A robot's cables climb in a channel that is open along the back of a cast bracket, and this cover closes it against fingers and dust in a dry factory hall; 100 are needed a year. The bracket's back is 60 mm wide and the channel 38 mm, centred; measured from the corner where the upright back meets a slope 30° above the horizontal, the opening runs 206 mm down and 162.6 mm up the slope, and the corner itself is rounded to 16 mm. The cover carries no load beyond a hand's push, must come off for cable repairs, and may stand at most 5 mm proud, heads included, because the forearm swings past.

A single strip that follows both faces closes the channel without a joint at the knee. It is laser cut from 1.2 mm 5052 sheet, rolled round the 16 mm corner, and painted. At about 70 g it needs no stiffening ribs.

The strip is 57 mm wide. That leaves 1.5 mm of the bracket showing on each side and covers 9.5 mm of rim beside the channel. It overlaps the opening by 4 mm at the bottom and 8.6 mm at the top.

Six M3 button-head screws hold it: four on the upright part and two near the upper end. They sit 24.5 mm from the middle, which is the centre of each 11 mm rim. The holes are 3.8 mm, so a screw has 0.4 mm of play all round to take up errors in the bend. Sheet and heads together stand under 3 mm proud.

The part in build123d (millimetres):

```python
"""Bracket cover, as it sits on the robot: z points up, y = 0 is the middle of the channel, and the corner where upright back and slope meet lies at x = -225, z = 436."""

from math import atan2, cos, degrees, radians, sin, tan
from typing import NamedTuple
from build123d import *

PITCH = {3: 0.5, 4: 0.7, 5: 0.8, 6: 1, 8: 1.25, 10: 1.5, 12: 1, 36: 1.5, 40: 1.5}
CLEAR = {3: 3.4, 4: 4.5, 5: 5.5, 6: 6.6, 8: 9, 10: 11}
DOWN = (0, 0, -1)
FORE = (1, 0, 0)
FOOT_REAR = -171
BRACKET_BACK = -225
BRACKET_TOP = 526
BRACKET_KNEE = 436
BRACKET_CREST = -70
KNEE_R = 16
BRACKET_SCREW_Y = 25
BRACKET_SCREW_Z = (155, 188)
CHANNEL_ROOF = 10
CHANNEL_FLOOR = [(-186, 215), (-186, 405), (-74, 477), (-21, 477), (-3, 497)]
SADDLE_Z = 275
COVER_T, COVER_W, COVER_Z, COVER_END, COVER_SCREW_Y = 1.21, 57, 226, 8, 24.5
SLOPE = degrees(atan2(BRACKET_TOP - BRACKET_KNEE, BRACKET_CREST - BRACKET_BACK))
SLOPE_L = (BRACKET_CREST - BRACKET_BACK) / cos(radians(SLOPE))
SWIVEL_X = -24
FITTING_THREAD = 36


def outline(points):
    """A sketch through (u, v) or (u, v, radius) corners."""
    with BuildSketch() as sketch:
        Polygon(*[p[:2] for p in points], align=None)
        for u, v, *radius in points:
            if radius and radius[0]:
                fillet(sketch.vertices().sort_by_distance((u, v, 0))[0], radius[0])
    return sketch.sketch


def prism(sketch, start, end, plane=Plane.XY, mode=Mode.ADD):
    extrude(plane.offset(start) * sketch, amount=end - start, dir=plane.z_dir, mode=mode)


class Holes(NamedTuple):
    """Like holes: their mouths, the way that the drill goes, and their sizes."""
    spots: list
    way: tuple
    d: float
    depth: float
    thread: bool = False
    through: bool = True
    counterbore: tuple = ()
    countersink: float = 0
    flat: bool = False
    ream: bool = False

    @property
    def core(self):
        return round(self.d - (PITCH[self.d] if self.thread else 0.2), 1) if self.thread or self.ream else self.d

    @property
    def drilled(self):
        return self.depth + (0 if self.through else 1.6 * PITCH[self.d] if self.thread else 0.6 * self.ream)

    @property
    def mouths(self):
        return [Plane(spot, z_dir=-Vector(self.way)).location for spot in self.spots]

    @property
    def seats(self):
        """Where the heads of the screws bear."""
        return [mouth * Pos(0, 0, -self.counterbore[1] if self.counterbore else 0) for mouth in self.mouths]


def tapped(size, spots, way, depth, through=False, flat=False):
    return Holes(spots, way, size, depth, True, through, flat=flat)


def drill(*sets):
    top = (Align.CENTER, Align.CENTER, Align.MAX)
    for holes in sets:
        with Locations(*holes.mouths):
            Cylinder(holes.d / 2, holes.depth, align=top, mode=Mode.SUBTRACT)
            if holes.drilled > holes.depth:
                Cylinder(holes.core / 2, holes.drilled, align=top, mode=Mode.SUBTRACT)
            if holes.counterbore:
                Cylinder(holes.counterbore[0] / 2, holes.counterbore[1], align=top, mode=Mode.SUBTRACT)
            if holes.countersink:
                Cone(0, holes.countersink / 2, holes.countersink / 2, align=top, mode=Mode.SUBTRACT)


BRACKET_SCREWS = [(side * BRACKET_SCREW_Y, z) for z in BRACKET_SCREW_Z for side in (1, -1)]


def on_slope(along, y, lift=0):
    """A point on the bracket's sloping back, measured from the knee."""
    c, s = cos(radians(SLOPE)), sin(radians(SLOPE))
    return (BRACKET_BACK + along * c - lift * s, y, BRACKET_KNEE + along * s + lift * c)


INTO_SLOPE = (sin(radians(SLOPE)), 0, -cos(radians(SLOPE)))
COVER_SCREWS_Z, COVER_SCREWS_ALONG = (COVER_Z + 10, BRACKET_KNEE - 28), (SLOPE_L - COVER_END - 22,)
BRACKET_HOLES = {
    "foot": Holes([(BRACKET_BACK, y, z) for y, z in BRACKET_SCREWS], FORE, CLEAR[6], FOOT_REAR - BRACKET_BACK, countersink=13.7),
    "swivel": tapped(FITTING_THREAD, [(SWIVEL_X, 0, BRACKET_TOP)], DOWN, CHANNEL_ROOF + 1, True, True),
    "back": tapped(3, [(BRACKET_BACK, side * COVER_SCREW_Y, z) for z in COVER_SCREWS_Z for side in (1, -1)], FORE, 6),
    "slope": tapped(3, [on_slope(s, side * COVER_SCREW_Y) for s in COVER_SCREWS_ALONG for side in (1, -1)], INTO_SLOPE, 6),
    "saddle": tapped(3, [(CHANNEL_FLOOR[0][0], 0, SADDLE_Z)], FORE, 5.4),
}


def bracket_back(stock=0):
    """Top and back of the bracket, from the crest down to the knee."""
    rise = stock * tan(radians(SLOPE / 2))
    return [(BRACKET_CREST - rise, BRACKET_TOP + stock), (BRACKET_BACK - stock, BRACKET_KNEE + stock * tan(radians(45 - SLOPE / 2)), KNEE_R + stock)]


COVER_HOLES = [Holes([tuple(Vector(p) - Vector(h.way) * COVER_T) for p in h.spots], h.way, CLEAR[3] + 0.4, COVER_T) for h in (BRACKET_HOLES["back"], BRACKET_HOLES["slope"])]

end, t = SLOPE_L - COVER_END, COVER_T
side = [(BRACKET_BACK, COVER_Z), (BRACKET_BACK, BRACKET_KNEE, KNEE_R), on_slope(end, 0)[::2], on_slope(end, 0, t)[::2], bracket_back(t)[1], (BRACKET_BACK - t, COVER_Z)]
with BuildPart() as part:
    prism(outline(side), -COVER_W / 2, COVER_W / 2, Plane.XZ)
    drill(*COVER_HOLES)

result = part.part
```
